- Fixed foot of a robot arm. Datum: foot plane z 0, turning axis x = y = 0.
- Pedestal below: eight M20 bolts at (±280, ±215) and (±250, ±295); 16 mm pins at (-215, -235) and (215, 235).
- Gearbox: seat at z 260, 400 mm pilot reaching 70 down, sixteen M16 on 440, first at 15°. Grease-tight.
- Cable tube: seat at z 175, 90 mm pilot, four M6 on 112 at 45°.
- Socket plate, 260 x 170, on the rear at x -510, centre z 97; M6 at 236 x 130.
- Switch box on top at x -400, z 208; M6 at 116 x 100; five thin leads pass down.
- A 40 mm post circles at radius 272, its tip at z 213. It swings 20° each way along its path, about a pivot at z 360. It must be stopped at the rear against 39 kN, and run free elsewhere.
- Mastering gauge: 6 mm pin hole in the drum's +y side, at x 0, z 245. Grease drain: M10 x 1 plug at 135°, z 184.
- Tipping moment 13 kN m. The 1.4 t arm is lifted by this piece.
- 60 a year.

The base has to join a 400 mm gearbox to widely spaced bolts and leave room for cables. That means a hollow shape, and at 60 a year a sand casting in ductile iron needs only a pattern and a core.

A 480 mm drum carries the gearbox. It leaves 40 mm of wall round the pilot, with the M16 threads in its middle. Lobes with 18 mm walls, 30 on the front one's flanks, run out to the bolts. Only four corner pads touch the pedestal; the rest stays 8 mm clear, so little is milled. A 20 mm floor closes the drum, and O-ring recesses seal both pilots.

The rear box is 208 high, 5 under the passing post. A lug rises from it to 245 and catches 32 mm of the post. The post leans 20° before it stops, so it bears on the lug's top edge, 35 mm above the root. The root is 80 x 30 mm, and 39 kN at that height bends it to some 114 MPa; ductile iron yields at 250 or more. Four M20 threads on the lobes take eye bolts. Walls lean 1.2°, and machined faces get 3 mm of stock.

The part in FreeCAD (millimetres):

```python
"""Base."""

import math

import FreeCAD as App
import Part
from FreeCAD import Vector

TABLE_H = 315  # foot to the output face of axis 1
DRAFT_ANGLE = 1.2
DRAFT = math.tan(math.radians(DRAFT_ANGLE))
STOCK = 3  # on cast faces that are machined
LEAD = 0.5  # lead-in chamfer of seats, spigots and shaft ends
METRIC = {6: (1, 5, 6.6), 16: (2, 14, 17.5), 20: (2.5, 17.5, 22)}  # pitch, core, clear
DOWEL_L = {16: 40}
EYE_BOLT_L = {20: 32}  # thread for the shank of a DIN 580 eye bolt


def polar(r, angle):
    return r * math.cos(math.radians(angle)), r * math.sin(math.radians(angle))


def circle_of(d, count, start=0):
    return [polar(d / 2, start + 360 * k / count) for k in range(count)]


def corners_of(x, y):
    return [(i * x / 2, j * y / 2) for i in (-1, 1) for j in (-1, 1)]


GEAR_SEAT, GEAR_BODY, GEAR_LENGTH = 55, 400, 125
GEAR_CASE_BOLTS = circle_of(440, 16)
BASE_X, BASE_Y, PAD_H, BASE_GAP, BASE_WALL = 640, 670, 50, 8, 18
LOBE_SIDE, LOBE_FRONT, LOBE_H = 350, 320, 175
REAR_X, REAR_W, REAR_H = -510, 300, 208
DRUM_D, DRUM_FLOOR = 480, 175
BASE_BOLTS = corners_of(560, 430) + corners_of(500, 590)
BASE_DOWELS = corners_of(430, 470)[::3]  # a round pin and a diamond pin
BASE_LIFTS = corners_of(270, 584)  # for two bolt-on fork pockets or four DIN 580 eye bolts, which lift the whole arm
BASE_LUG_X, BASE_LUG_W, BASE_LUG_H = -310, 30, 245  # the stop of axis 1
TUBE_D = 90
TUBE_FLANGE = 130
TUBE_BOLTS = circle_of(112, 4, 45)
SOCKET_PLATE, SOCKET_BOLTS = (260, 170, 3), corners_of(236, 130)
CLAMP_HOLE = 9  # holes by which castings are screwed to the machine's table
TURN_MOTOR_ANGLE = 150
BRAKE_BOX_X = -400
BRAKE_BOX_BOLTS = corners_of(116, 100)
WAYS = {"+X": Vector(1, 0, 0), "-X": Vector(-1, 0, 0), "+Y": Vector(0, 1, 0), "+Z": Vector(0, 0, 1), "-Z": Vector(0, 0, -1)}


def on(way, x=0, y=0, z=0, turn=0):
    """A place on a face that looks that way. Its own x is X, or Y on faces that look along X."""
    normal = WAYS[way]
    across = Vector(0, 1, 0) if "X" in way else Vector(1, 0, 0)
    rotation = App.Rotation(across, normal.cross(across), normal, "ZXY")
    return App.Placement(Vector(x, y, z), rotation * App.Rotation(Vector(0, 0, 1), turn))


def spots(at, points):
    return [at * App.Placement(Vector(x, y, 0), App.Rotation()) for x, y in points]


def outline(x0, x1, y0, y1, r, inset, z):
    """A rounded rectangle at height z, set in all round."""
    x0, x1, y0, y1, r = x0 + inset, x1 - inset, y0 + inset, y1 - inset, r - inset
    up = Vector(0, 0, 1)
    return Part.Wire([
        Part.makeLine(Vector(x0 + r, y0, z), Vector(x1 - r, y0, z)),
        Part.makeCircle(r, Vector(x1 - r, y0 + r, z), up, 270, 360),
        Part.makeLine(Vector(x1, y0 + r, z), Vector(x1, y1 - r, z)),
        Part.makeCircle(r, Vector(x1 - r, y1 - r, z), up, 0, 90),
        Part.makeLine(Vector(x1 - r, y1, z), Vector(x0 + r, y1, z)),
        Part.makeCircle(r, Vector(x0 + r, y1 - r, z), up, 90, 180),
        Part.makeLine(Vector(x0, y1 - r, z), Vector(x0, y0 + r, z)),
        Part.makeCircle(r, Vector(x0 + r, y0 + r, z), up, 180, 270),
    ])


def centred(x, y, r):
    return -x / 2, x / 2, -y / 2, y / 2, r


def drafted(at, oblong, above, below=0, edge=0):
    """A body that is widest at `at` and leans in both ways; edge rounds its upper end."""
    levels = [-below, 0, above] if below else [0, above]
    body = Part.makeLoft([outline(*oblong, abs(h) * DRAFT, h) for h in levels], True, True)
    rim = [e for e in body.Edges if abs(e.CenterOfMass.z - above) < 0.01]
    return body.makeFillet(edge, rim).transformed(at.toMatrix())


def turned(section, at=App.Placement()):
    """A round body from the corners (r, z) of its half section."""
    points = [Vector(r, 0, z) for r, z in section]
    face = Part.Face(Part.makePolygon(points + points[:1]))
    return face.revolve(Vector(0, 0, 0), Vector(0, 0, 1), 360).transformed(at.toMatrix())


POINT = 0.3  # a drill's point, in diameters


def hole(at, d, depth, tap=0, thread=0):
    step = [(d / 2, -thread), (tap / 2, -thread)] if tap else []
    return turned([(0, -depth - POINT * d), (d / 2, -depth), *step, ((tap or d) / 2, 1), (0, 1)], at)


def facing(at, d):
    return Part.makeCylinder(d / 2, STOCK + 1).transformed(at.toMatrix())


def cord(d):
    return 3 if d > 250 else 2


def sealed_seat(at, d, depth):
    """A pilot bore with the recess for its O-ring, squeezed by a fifth."""
    r, recess_r, recess = d / 2, d / 2 + 1.25 * cord(d), 0.8 * cord(d)
    return turned([(0, -depth), (r, -depth), (r, -recess - LEAD), (r + LEAD, -recess),
                   (recess_r, -recess), (recess_r, 0), (0, 0)], at)


def tapped(at, size, points, depth):
    pitch, core, _ = METRIC[size]
    return [hole(p, core, depth + 2 * pitch, size, depth) for p in spots(at, points)]


def cleared(at, size, points, depth):
    """Clearance holes under the heads' face."""
    return [hole(p, METRIC[size][2], depth + 1) for p in spots(at, points)]


PADS = [(i * (BASE_X + LOBE_SIDE - 20) / 4, j * (BASE_Y + LOBE_FRONT - 30) / 4) for i in (-1, 1) for j in (-1, 1)]
PAD_X, PAD_Y = (BASE_X - LOBE_SIDE) / 2 + 14, (BASE_Y - LOBE_FRONT) / 2 + 19
BASE_SEAT = on("+Z", z=TABLE_H - GEAR_SEAT, turn=TURN_MOTOR_ANGLE)
BASE_PARTING = on("+Z", z=BASE_GAP)
SOCKET_FACE = App.Placement(Vector(REAR_X, 0, BASE_GAP), App.Rotation(Vector(0, 1, 0), DRAFT_ANGLE)) * on("-X", z=SOCKET_PLATE[1] / 2 + 4)
BRAKE_LEADS = [(x, -66) for x in (-45, -14, 9, 35, 53)]
BASE_DRAIN = App.Placement(Vector(0, 0, 0), App.Rotation(Vector(0, 0, 1), 135)) * on("+X", DRUM_D / 2 + 1.5, 0, DRUM_FLOOR + 9)
BASE_CLAMPS = [hole(on("+Z", x, y, LOBE_H), CLAMP_HOLE, 24) for x, y in corners_of(200, 560)]
BASE_CUTS = [
    *[Part.makeBox(PAD_X + 10, PAD_Y + 10, STOCK + 1, Vector(x - PAD_X / 2 - 5, y - PAD_Y / 2 - 5, -STOCK - 1)) for x, y in PADS],
    facing(BASE_SEAT, DRUM_D + 10),
    sealed_seat(BASE_SEAT, GEAR_BODY, GEAR_LENGTH - GEAR_SEAT + 1),
    *tapped(BASE_SEAT, 16, GEAR_CASE_BOLTS, 16 + 13),
    facing(on("+Z", z=DRUM_FLOOR), TUBE_FLANGE + 4),
    sealed_seat(on("+Z", z=DRUM_FLOOR), TUBE_D, 22),
    *tapped(on("+Z", z=DRUM_FLOOR), 6, TUBE_BOLTS, 12),
    *[facing(at, 44) for at in spots(on("+Z", z=PAD_H), BASE_BOLTS)],
    *cleared(on("+Z", z=PAD_H), 20, BASE_BOLTS, PAD_H),
    *tapped(on("+Z", BRAKE_BOX_X, 0, REAR_H), 6, BRAKE_BOX_BOLTS, 12),
    *[hole(on("+Z", BRAKE_BOX_X + x, y, REAR_H), 16, 22) for x, y in BRAKE_LEADS],
    *tapped(SOCKET_FACE, 6, SOCKET_BOLTS, 12),
    *[hole(on("-Z", x, y), 16, DOWEL_L[16] / 2 + 2) for x, y in BASE_DOWELS],
    hole(BASE_DRAIN, 9, 56, 10, 11),  # grease port
    *tapped(on("+Z", z=LOBE_H), 20, BASE_LIFTS, EYE_BOLT_L[20]),
    # There is one on each side of every joint. The axis is at zero when the two-pin mastering gauge goes into both
    hole(on("+Y", 0, DRUM_D / 2, BASE_LUG_H), 6, 10),
]


def base_form():
    top = TABLE_H - GEAR_SEAT + STOCK
    bore = GEAR_BODY / 2 - STOCK
    floor = DRUM_FLOOR + STOCK
    form = drafted(BASE_PARTING, centred(LOBE_SIDE, BASE_Y, 30), LOBE_H - BASE_GAP, edge=10)
    others = [
        drafted(BASE_PARTING, (0, BASE_X / 2, -LOBE_FRONT / 2, LOBE_FRONT / 2, 16), LOBE_H - BASE_GAP - 4, edge=6),
        drafted(BASE_PARTING, (REAR_X, -150, -REAR_W / 2, REAR_W / 2, 16), REAR_H - BASE_GAP, edge=8),
        turned([(0, 150), (DRUM_D / 2 - 20, 150), (DRUM_D / 2 - 20, BASE_GAP), (DRUM_D / 2 + 6, BASE_GAP), (DRUM_D / 2, top), (0, top)]),
        drafted(on("+Z", z=REAR_H - 2), (BASE_LUG_X, 10 - DRUM_D / 2, -BASE_LUG_W / 2, BASE_LUG_W / 2, 6), BASE_LUG_H - REAR_H + 2, edge=3),
    ]
    for x, y in PADS:
        others.append(drafted(on("+Z", x, y, BASE_GAP), centred(PAD_X, PAD_Y, 14), PAD_H + STOCK - BASE_GAP, BASE_GAP + STOCK, edge=5))
    for other in others:
        form = form.fuse(other).removeSplitter()
    bowl = Part.makeCone(bore - 3, bore, top + 1 - floor, Vector(0, 0, floor))
    bowl = bowl.makeFillet(8, [e for e in bowl.Edges if abs(e.CenterOfMass.z - floor) < 0.01])
    return form.cut(bowl).removeSplitter()


def base_cores():
    wall, high = BASE_WALL, LOBE_H - BASE_GAP - 20
    core = drafted(BASE_PARTING, centred(LOBE_SIDE - 2 * wall, BASE_Y - 2 * wall, 20), high, 40, edge=10)
    for other in (
        drafted(BASE_PARTING, (-260, BASE_X / 2 - wall, wall + 2 - REAR_W / 2, REAR_W / 2 - wall - 2, 20), high - 4, 38, edge=10),
        drafted(BASE_PARTING, (REAR_X + wall, -DRUM_D / 2, wall - REAR_W / 2, REAR_W / 2 - wall, 20), REAR_H - BASE_GAP - wall, 36, edge=10),
        drafted(BASE_PARTING, (REAR_X - 40, REAR_X + 60, -104, 104, 20), 150, 34, edge=10),
    ):
        core = core.fuse(other).removeSplitter()
    bosses = [drafted(on("-Z", x, y, LOBE_H), centred(60, 60, 20), 54, edge=6) for x, y in BASE_LIFTS]
    return core.cut(bosses).removeSplitter()


base = base_form().cut(base_cores()).removeSplitter()
result = base.cut(BASE_CLAMPS + BASE_CUTS)
Part.show(result)
```
